The camera lift of our sewer crawler has an arm on each side; this note covers the left one, 150 a year. The datum is the lift shaft's axis and the plane of the arm's inner face. "Along" follows the line to the far pivot, "above" is square to it.

- Lift shaft: 12 mm, with a 9 mm square that stands 8.7 out of the datum plane and an M6 thread in its end. The round cuts the square's corners, so its flats are 8 wide. Toward the carrier, one pair of flats runs 47 degrees below the arm's line.
- Camera carrier: pivot 255 along, on a flanged bush of 10 outside and 6 long.
- Gas spring, 50 N: its pivot is 98 along and 12 above. Its eye's outer face is 4.6 inboard of the datum plane. The pivot pin has an 8 mm shank, 12 long, of which 4.5 stands in the arm, and an M5 thread.
- A cross-brace 8 thick joins both arms at 172 along, with two M4 threads 34 apart. With the arm level it must pass at least 5 over a hood whose top is 10 above the shaft.

The lift's clutch slips at 25.3 N m at most; assume one arm takes it all. Wet, gritty, often knocked.

A straight arm would drive the brace into the hood when the lift is down. So the arm arches 22 above its pivots' line between 55 and 185 along, and the brace passes 8 over the hood.

It is milled from 6061-T6 plate on both sides, tumbled and anodised. The thickness follows the work: 11 at the shaft, 8 along the arch and 6 at the carrier's eye, where the bush sets it.

The 9 mm square is broached through the hub at the shaft's angle. A 22.5 recess, 2 deep, takes a retaining disc under the M6 screw. With all 25.3 N m in this arm, the flats press at their edges with about 140 MPa, half the alloy's yield. The same torque gives 99 N at the eye and, where the arch begins, 99 × 200 / 533 = 37 MPa in a section 20 high and 8 thick.

A boss of 4.5 reaches in to the gas spring, and the shank's 4.5 sit fully in it. The brace's screws are countersunk, so nothing there stands proud.

The part in build123d (millimetres):

```python
"""Left arm: the right arm mirrored, so that z points inward from the datum plane."""

from math import acos, atan2, cos, hypot, pi, sin
from build123d import *

LEFT = (1, 0, 0)
AFT = (0, 1, 0)
UP = (0, 0, 1)
DOWN = (0, 0, -1)
PITCH = {2: 0.4, 2.5: 0.45, 3: 0.5, 4: 0.7, 5: 0.8, 6: 1, 8: 1.25}  # ISO 261 coarse
LEAD_IN = 0.4
SQUARE = 9
ARM_L = 255
ARM_ANGLE = 47
ARM_X = 44.1
ARM_T = 8
ARM_HUB_T = 11
LINK_T = 6
LINK_W = 15
LINK_BOSS_D = 13
ARCH, ARCH_FROM, ARCH_TO, ARM_HUB_L, ARM_EYE_L = 22, 55, 185, 42, 12
SPRING_EYE = (98, 12)
SPRING_X = 36
EYE_T = 7
SPRING_BOSS_X = SPRING_X + EYE_T / 2 + 0.1
BRACE_S = 172
BRACE_SCREWS = (-17, 17)
PIVOT_D = 8
BUSH_D = 10
HUB_WASHER_D = 22
HUB_WASHER_T = 2
PIVOT_SEAT = 4.5
PIVOT_THREAD = 5
PIVOT_TAP = 10.5


def place(point, way, x_dir=None):
    """A place whose z axis points along way."""
    return Location(Plane(point, x_dir or (LEFT if abs(way[0]) < 0.5 else AFT), way))


def disc(u, v, d, mode=Mode.ADD):
    with Locations((u, v)):
        Circle(d / 2, mode=mode)


def outline(*corners, mode=Mode.ADD):
    """A polygon; a third number rounds that corner."""
    points = [c[:2] for c in corners]
    if sum(a[0] * b[1] - a[1] * b[0] for a, b in zip(points, points[1:] + points[:1])) < 0:
        points.reverse()
    with BuildSketch(mode=Mode.PRIVATE) as shape:
        Polygon(*points, align=None)
        for u, v, r in (c for c in corners if len(c) == 3):
            fillet(shape.vertices().sort_by_distance((u, v, 0))[0], r)
    add(shape.sketch, mode=mode)


def web(a, b):
    """Two circles (u, v, radius) and the band between their tangents."""
    along = atan2(b[1] - a[1], b[0] - a[0])
    spread = acos((a[2] - b[2]) / hypot(b[0] - a[0], b[1] - a[1]))
    rim = lambda c, angle: (c[0] + c[2] * cos(along + angle), c[1] + c[2] * sin(along + angle))
    with BuildSketch(mode=Mode.PRIVATE) as band:
        with BuildLine():
            ThreePointArc(rim(a, spread), rim(a, pi), rim(a, -spread))
            Line(rim(a, -spread), rim(b, -spread))
            ThreePointArc(rim(b, -spread), rim(b, 0), rim(b, spread))
            Line(rim(b, spread), rim(a, spread))
        make_face()
    add(band.sketch)


def turn(*rows):
    """Revolves rows of (diameter, z) about z; a third number chamfers that corner."""
    corners, points = [Vector(row[0] / 2, row[1]) for row in rows], []
    for k, (row, here) in enumerate(zip(rows, corners)):
        beside = (corners[k - 1], corners[(k + 1) % len(rows)])
        points += [here + (other - here).normalized() * row[2] for other in beside] if len(row) == 3 else [here]
    with BuildSketch(Plane.XZ, mode=Mode.PRIVATE) as half:
        outline(*[(p.X, p.Y) for p in points])
    revolve(half.sketch, Axis.Z)


def sink(points, way, *rows):
    """Round holes of rows (diameter, depth) in the face that looks along way."""
    with BuildPart(mode=Mode.PRIVATE) as tool:
        turn((0, 0), *[(d, -depth) for d, depth in rows], *([(0, -rows[-1][1])] if rows[-1][0] else []))
    with Locations(*[place(p, way) for p in points]):
        add(tool.part, mode=Mode.SUBTRACT)


def drill(points, way, d, depth):
    sink(points, way, (d, 0), (d, depth))


def ream(points, way, d, depth):
    sink(points, way, (d + 2 * LEAD_IN, 0), (d, LEAD_IN), (d, depth))


def tap(points, way, d, depth):
    """A blind thread over its tapping hole."""
    core, deep = d - PITCH[d], depth + 1.6 * PITCH[d]
    sink(points, way, (d, 0), (d, depth), (core, depth), (core, deep), (0, deep + 0.3 * core))


def countersink(points, way, d, depth, head):
    sink(points, way, (head, 0), (d, (head - d) / 2), (d, depth))


def pivot_seat(at, way, wall=None):
    """An 8 H7 seat for the shank of a pivot pin, and its thread, blind or through that wall."""
    ream([at], way, PIVOT_D, PIVOT_SEAT)
    if wall:
        drill([at], way, PIVOT_THREAD, wall)
    else:
        tap([Vector(at) - Vector(way) * PIVOT_SEAT], way, PIVOT_THREAD, PIVOT_TAP)


def square_hole(plane, across, length):
    with BuildSketch(plane, mode=Mode.PRIVATE) as hole:
        Rectangle(across, across)
    extrude(hole.sketch, length, mode=Mode.SUBTRACT)


def make_right_arm():
    """x along the line of its pivots, z outward; the arch keeps the brace above the hood when the lift is down."""
    spine = [(0, 0, 14), (ARCH_FROM, ARCH, 10), (ARCH_TO, ARCH, 10), (ARM_L, 0, LINK_W / 2)]
    with BuildPart() as arm:
        with BuildSketch():
            for a, b in zip(spine, spine[1:]):
                web(a, b)
            disc(*SPRING_EYE, 14)
            offset(amount=8)
            offset(amount=-8)
        extrude(amount=ARM_HUB_T)
        with BuildSketch(Plane.XZ):
            outline((ARM_HUB_L, ARM_HUB_T), (ARM_HUB_L + ARM_HUB_T - ARM_T, ARM_T), (ARM_L - ARM_EYE_L - ARM_T + LINK_T, ARM_T), (ARM_L - ARM_EYE_L, LINK_T),
                    (ARM_L + 20, LINK_T), (ARM_L + 20, ARM_HUB_T))
        extrude(amount=2 * ARCH, both=True, mode=Mode.SUBTRACT)
        boss = SPRING_BOSS_X - ARM_X
        with BuildSketch():
            disc(*SPRING_EYE, LINK_BOSS_D)
        extrude(amount=boss)
        pivot_seat((*SPRING_EYE, boss), DOWN, ARM_T - boss)
        drill([(0, 0, ARM_HUB_T)], UP, HUB_WASHER_D + 0.5, HUB_WASHER_T)
        square_hole(Plane.XY.rotated((0, 0, -ARM_ANGLE)), SQUARE, ARM_HUB_T)
        ream([(ARM_L, 0, 0)], DOWN, BUSH_D, ARM_T)
        countersink([(BRACE_S + s, ARCH, ARM_T) for s in BRACE_SCREWS], UP, 4.5, ARM_T, 8.96)
    return arm.part


right = make_right_arm()
with BuildPart() as arm:
    mirror(right, Plane.XY)

result = arm.part
```
